- Encloses the belt between a servo motor and a ball screw, and carries the leg's thrust.
- Datum: the screw's axis and the upper face, on which motor and bearing block both stand.
- Bearing block: 39.94 mm pilot, 3 mm deep; four M5 tie screws at 42 × 42 mm pass through.
- Motor: axis 70 mm away, 60 mm square flange, 50 mm pilot 3 mm high, four M4 screws on a 70 mm circle, in 5.5 mm holes of its flange. It must shift 0.75 mm each way to tension the belt.
- Pulleys: up to 32 mm across, from 3.5 to 23.5 mm below the face. The 15 mm belt is 31 mm wide over its back.
- A 56 mm brake on the motor's axis begins 26 mm below the face.
- Two covers close the underside: M4 screws at 22 × 51 mm round the screw, and on the motor's pattern.
- Loads: 1,350 N along the screw; belt pull about 90 N.
- 180 needed yearly.

The belt runs true only if both axes are parallel and the right distance apart. So the 40 mm pilot bore and the motor's seat are cut in one set-up, from a 6061 block of 130 × 60 × 32 mm.

The motor's seat is a slot, 50.2 mm wide with 1.5 mm between its centres, which gives the belt's adjustment. A channel 33 mm wide and 28 deep joins the two bores from below. It clears the belt by 1 mm on each side and leaves a 4 mm roof. Round the screw's bore, except at the channel, at least 10 mm of wall carries the thrust and holds the tie screws.

The brake needs a wider room, 56.4 mm, but only 6.5 mm deep. It leaves 1.8 mm at the sides and 1.05 mm at the end. That is thin, and I accept it because the thrust passes at the screw's end. The motor's four holes are threaded from both faces, so the same drillings hold the brake's cover.

The model, in FreeCAD:

```python
"""Belt housing.

The origin is on the screw's axis at the underside; the upper face, the brief's datum, is at z = 32.
COVER_Z, HOUSING_Z and BRAKE_Z are levels along the leg, from its lower joint 47 mm below the underside.
"""

import math
import FreeCAD as App
import Part
from FreeCAD import Vector

TAP_DRILL = {3: 2.5, 4: 3.3, 5: 4.2}
CLEAR = {3: 3.4, 4: 4.5, 5: 5.5}
PITCH = {3: 0.5, 4: 0.7, 5: 0.8}
YOKE_H = 37
RECESS = 2
CENTRES, CASE_W, CASE_R = 70, 60, 4
COVER_T, HOUSING_T = 12, 32
COVER_Z = YOKE_H - RECESS
HOUSING_Z = COVER_Z + COVER_T
BELT_ROOM_W, BELT_ROOM_H, PULLEY_ROOM = 33, 28, 40
MOTOR_PILOT = 50
MOTOR_PCD = 70
TENSION = 0.75  # the motor's seat is a slot, so that it moves this far each way
TIE_SQUARE = 42
FOOT_BOLTS = (22, 51)
BRAKE_D = 56
BRAKE_H = 14.5
BRAKE_FLOOR = 3.5
BRAKE_PLAY = 0.4
BRAKE_Z = COVER_Z + BRAKE_FLOOR


def tan(degrees):
    return math.tan(math.radians(degrees))


def grid(width, height, x=0, y=0):
    """The corners of a rectangle."""
    return [(x + a * width / 2, y + b * height / 2) for a, b in ((1, 1), (-1, 1), (-1, -1), (1, -1))]


def tapped(d, depth, x, y, point=140):
    """The room of a blind hole that runs up from z = 0, with its thread and the drill's point."""
    r = TAP_DRILL[d] / 2
    drill_depth = depth + 3 * PITCH[d]
    thread = Part.makeCylinder(d / 2, depth, Vector(x, y, 0))
    drill = Part.makeCylinder(r, drill_depth, Vector(x, y, 0))
    tip = Part.makeCone(r, 0, r / tan(point / 2), Vector(x, y, drill_depth))
    return thread.multiFuse([drill, tip]).removeSplitter()


TIES = grid(TIE_SQUARE, TIE_SQUARE)
MOTOR_SQUARE = MOTOR_PCD / math.sqrt(2)
MOTOR_BOLTS = grid(MOTOR_SQUARE, MOTOR_SQUARE, x=CENTRES)
COVER_BOLTS = grid(*FOOT_BOLTS)
MOTOR_TAP, MOTOR_SEAT, BRAKE_ROOM = 10, MOTOR_PILOT + 0.2, BRAKE_D + BRAKE_PLAY
BRAKE_ROOM_H = BRAKE_Z + BRAKE_H + 0.5 - HOUSING_Z
CASE_ENDS = (-CASE_W / 2, CENTRES + CASE_W / 2)


def case(start, end, height):
    box = Part.makeBox(end - start, CASE_W, height, Vector(start, -CASE_W / 2, 0))
    corners = [e for e in box.Edges if abs(e.CenterOfMass.z - height / 2) < 0.001]
    return box.makeFillet(CASE_R, corners)


def motor_slot(width, height):
    """A room round the motor's axis that lets it move to tension the belt."""
    r = width / 2
    x1, x2 = CENTRES - TENSION, CENTRES + TENSION
    outline = Part.Wire([
        Part.LineSegment(Vector(x1, -r, 0), Vector(x2, -r, 0)).toShape(),
        Part.Arc(Vector(x2, -r, 0), Vector(x2 + r, 0, 0), Vector(x2, r, 0)).toShape(),
        Part.LineSegment(Vector(x2, r, 0), Vector(x1, r, 0)).toShape(),
        Part.Arc(Vector(x1, r, 0), Vector(x1 - r, 0, 0), Vector(x1, -r, 0)).toShape(),
    ])
    return Part.Face(outline).extrude(Vector(0, 0, height))


housing = case(*CASE_ENDS, HOUSING_T)
housing = housing.cut(Part.makeBox(CENTRES, BELT_ROOM_W, BELT_ROOM_H, Vector(0, -BELT_ROOM_W / 2, 0)))
housing = housing.cut(motor_slot(MOTOR_SEAT, HOUSING_T))
housing = housing.cut(motor_slot(BRAKE_ROOM, BRAKE_ROOM_H))
housing = housing.cut(Part.makeCylinder(PULLEY_ROOM / 2, HOUSING_T))
for x, y in TIES:
    housing = housing.cut(Part.makeCylinder(CLEAR[5] / 2, HOUSING_T, Vector(x, y, 0)))
for x, y in MOTOR_BOLTS:
    housing = housing.cut(Part.makeCylinder(TAP_DRILL[4] / 2, HOUSING_T, Vector(x, y, 0)))
    for z in (HOUSING_T, MOTOR_TAP):
        housing = housing.cut(Part.makeCylinder(4 / 2, MOTOR_TAP, Vector(x, y, z - MOTOR_TAP)))
for x, y in COVER_BOLTS:
    housing = housing.cut(tapped(4, MOTOR_TAP, x, y))

result = housing.removeSplitter()
Part.show(result)
```
